A prosthetic forearm reads muscle signals through two active electrodes, and each needs a soft seat that holds it in the wall of the inner socket, lets it follow the skin and keeps sweat from the wiring behind. Measured from the centre of the electrode's skin face, with depth counted away from the limb, the electrode is 27 × 18 × 10 mm with 3 mm corners; the socket's window is 30 × 21 mm with 4.5 mm corners, and a flat rim of 34.4 × 25.4 mm surrounds it at a depth of 4.2 mm. Seat and electrode go in from that outer side by hand, without glue, and must come out again for cleaning; 600 are needed a year.

The seat has to seal two gaps at once, grip without glue and lie near skin all day. Silicone does that, and a two-plate mould that parts on top of the flange needs no slide.

The gap between electrode and window is 1.5 mm all round. The opening is 26.8 × 17.8 mm, so it stretches over the electrode. The body is 30.2 × 21.2 mm, so the window squeezes it. Its free wall is 1.7 mm, which leaves 0.2 mm of squeeze on each side.

A flange of 33.4 × 24.4 mm and 1.2 mm thick lies on the flat rim. It laps the window by 1.7 mm, so the gasket can't be drawn through toward the limb, and it stays 0.5 mm inside the rim's edge. At the other end the body stops 0.6 mm short of the electrode's skin face, so the contacts touch first.

CAD program (FreeCAD, mm):

```python
"""Electrode gasket."""

import FreeCAD as App
import Part
from FreeCAD import Vector

ELECTRODE = (27, 18, 10)
ELECTRODE_R = 3
GASKET_WALL, GASKET_FLANGE, GASKET_SEAT, GASKET_T = 1.5, 3.2, 4.2, 1.2


def rounded_box(length, width, height, radius, z):
    """Box centred on the Z axis, standing on z, with rounded upright edges."""
    box = Part.makeBox(length, width, height, Vector(-length / 2, -width / 2, z))
    upright = [e for e in box.Edges if e.BoundBox.ZLength > height / 2]
    return box.makeFillet(radius, upright)


long, wide, _ = ELECTRODE
flange = rounded_box(long + 2 * GASKET_FLANGE, wide + 2 * GASKET_FLANGE, GASKET_T,
                     ELECTRODE_R + GASKET_FLANGE, GASKET_SEAT)
wall = rounded_box(long + 2 * GASKET_WALL + 0.2, wide + 2 * GASKET_WALL + 0.2, GASKET_SEAT - 0.6,
                   ELECTRODE_R + GASKET_WALL + 0.1, 0.6)  # squeezed in the window
opening = rounded_box(long - 0.2, wide - 0.2, 10,
                      ELECTRODE_R - 0.1, 0)  # stretched over the 27 x 18 electrode
gasket = flange.fuse(wall).removeSplitter().cut(opening).removeSplitter()

result = gasket
Part.show(result)
```
